In a robot joint's speed reducer, this ring is the fixed half of the greased output bearing and fits a 110 mm housing bore; heights run from the face where it rests on the fixed gear's flange. That flange has a 95 mm centring step, 1.2 mm high, with a flexing membrane inside it, and a 90 × 1.8 O-ring seals the joint; on a 102 mm circle, twelve M4 bolts pass right through and four M3 screws, midway between bolts and 90° apart, reach 4.4 mm in. Forty-two 5.5 × 5.3 mm rollers, put in through a plugged hole in the inner ring, axes at 45° by turns, run on an 85 mm circle 7.5 mm up, an 84 × 94 × 5 lip seal closes the far end, and a rotating part starts at 20.7 mm; the load is 28.9 kN radial or 200 N m tilting, and 5,000 are needed a year.

Crossed rollers need hard flanks at 90° to each other, while the threads need a tough core. I take 100Cr6: a tempered forging, turned and drilled, then hardened at the raceway only, ground and blackened. The ring is one piece, so bolt tension doesn't set the preload.

The vee has a 1 mm relief groove at its root for the grinding wheel and for grease. Between that groove and the M4 holes 2.2 mm of steel remains.

The centring seat is 1.3 mm deep for a 1.2 mm step, so the ring bears only outside the step and leaves the membrane alone. The O-ring has 1.35 mm of height for its 1.8 mm cord, a squeeze of 25%.

The seal sits 0.3 mm under the end face. At 18.7 mm high, the ring stays 2 mm clear of the rotating part. The M3 threads are 6 mm deep.

The model, in FreeCAD:

```python
"""Outer ring."""

import math
import FreeCAD as App
import Part
from FreeCAD import Vector

EDGE = 0.3
LEAD_IN = 0.5
HOLE_EDGE = 0.2
ROOT_R = 0.5
DRILL_POINT = 140
M3 = 3
M3_CORE = 2.5
M4_CLEAR = 4.5
M3_DEPTH, M3_DRILLED = 6, 8
UNIT_D = 110
OUTER_CIRCLE, OUTER_HOLES = 102, 12
RETAINERS = 4
OUTER_HOLE_START = 180 / OUTER_HOLES
PILOT_D = 95
PILOT_H = 1.2
OUTER_H = 18.7
PILOT_SEAT_H = PILOT_H + 0.1  # the ring bears on the brim outside the pilot, and leaves the diaphragm free
RACE_D, RACE_Z = 85, 7.5  # pitch circle, and its height in the outer ring
LAND_GAP = 0.4
ROLLER_D = 5.5
VEE = ROLLER_D / math.sqrt(2)  # no play: the rollers are graded for a light preload
RELIEF_W, RELIEF_PAST = 1, 0.2  # grease and grinding groove at the root of each vee
OUTER_BORE = RACE_D + LAND_GAP
SEAL_D = 94
SEAL_W = 5
SEAL_SUNK = 0.3
SEAL_SEAT_H = SEAL_W + SEAL_SUNK
BRIM_ORING = 90
BRIM_GROOVE_D = 94.8
BRIM_GROOVE_H = 1.35
UNDERSIDE = App.Placement(Vector(0, 0, 0), App.Rotation(Vector(1, 0, 0), 180))


def hole_tool(*steps, mouth=HOLE_EDGE, point=False, exit_edge=0):
    """What a hole takes away, down from z = 0: (diameter, depth) steps, a chamfered mouth, and a drill point or a chamfered exit."""
    first, (last, bottom) = steps[0][0], steps[-1]
    outline, level = [(0, 0), (first / 2 + mouth, 0)], mouth
    for diameter, depth in steps:
        outline += [(diameter / 2, -level), (diameter / 2, -depth)]
        level = depth
    if exit_edge:
        outline[-1:] = [(last / 2, exit_edge - bottom), (last / 2 + exit_edge, -bottom)]
    outline.append((0, -bottom - point * last / 2 / math.tan(math.radians(DRILL_POINT / 2))))
    outline.append(outline[0])
    profile = Part.Face(Part.makePolygon([Vector(r, 0, z) for r, z in outline]))
    return profile.revolve(Vector(0, 0, 0), Vector(0, 0, 1), 360)


def vee(side, land_d, z):
    """A raceway's section from land to land, rising: side is 1 in the outer ring and -1 in the inner ring."""
    mouth = VEE - abs(land_d - RACE_D) / 2
    neck, floor = RACE_D / 2 + side * (VEE - RELIEF_W / 2), RACE_D / 2 + side * (VEE + RELIEF_PAST)
    lower = [(land_d / 2, -mouth), (neck, -RELIEF_W / 2), (floor, -RELIEF_W / 2)]
    return [(r, z + h) for r, h in lower] + [(r, z - h) for r, h in lower[::-1]]


def polar(tool, count, start=0):
    """Copies of a hole tool, evenly spaced on the bolt circle."""
    tool = tool.translated(Vector(OUTER_CIRCLE / 2, 0, 0))
    return [tool.rotated(Vector(0, 0, 0), Vector(0, 0, 1), start + i * 360 / count) for i in range(count)]


bore, floor = OUTER_BORE / 2, OUTER_H - SEAL_SEAT_H
pilot_r, unit_r, seal_r = PILOT_D / 2, UNIT_D / 2, SEAL_D / 2
groove_top = PILOT_H + BRIM_GROOVE_H

# from the seal seat down the bore, out along the underside and back up to the seal seat
section = [
    (seal_r - ROOT_R, floor),
    (bore + EDGE, floor), (bore, floor - EDGE),
    *vee(1, OUTER_BORE, RACE_Z)[::-1],
    (bore, PILOT_SEAT_H + LEAD_IN), (bore + LEAD_IN, PILOT_SEAT_H),
    (BRIM_ORING / 2, PILOT_SEAT_H), (BRIM_ORING / 2, groove_top),
    (BRIM_GROOVE_D / 2, groove_top), (BRIM_GROOVE_D / 2, PILOT_SEAT_H),
    (pilot_r, PILOT_SEAT_H),
    (pilot_r, EDGE), (pilot_r + EDGE, 0),
    (unit_r - EDGE, 0), (unit_r, EDGE),
    (unit_r, OUTER_H - EDGE), (unit_r - EDGE, OUTER_H),
    (seal_r + EDGE, OUTER_H), (seal_r, OUTER_H - EDGE),
    (seal_r, floor + ROOT_R),
]
points = [Vector(r, 0, z) for r, z in section]
sag = ROOT_R * (1 - math.sqrt(0.5))
root = Part.Arc(points[-1], Vector(seal_r - sag, 0, floor + sag), points[0]).toShape()
profile = Part.Face(Part.Wire(Part.makePolygon(points).Edges + [root]))
ring = profile.revolve(Vector(0, 0, 0), Vector(0, 0, 1), 360)

outer_hole = hole_tool((M4_CLEAR, OUTER_H), exit_edge=HOLE_EDGE).translated(Vector(0, 0, OUTER_H))
retainer_hole = hole_tool((M3, M3_DEPTH), (M3_CORE, M3_DRILLED), point=True).transformed(UNDERSIDE.toMatrix())

result = ring.cut(polar(outer_hole, OUTER_HOLES, OUTER_HOLE_START) + polar(retainer_hole, RETAINERS))
Part.show(result)
```
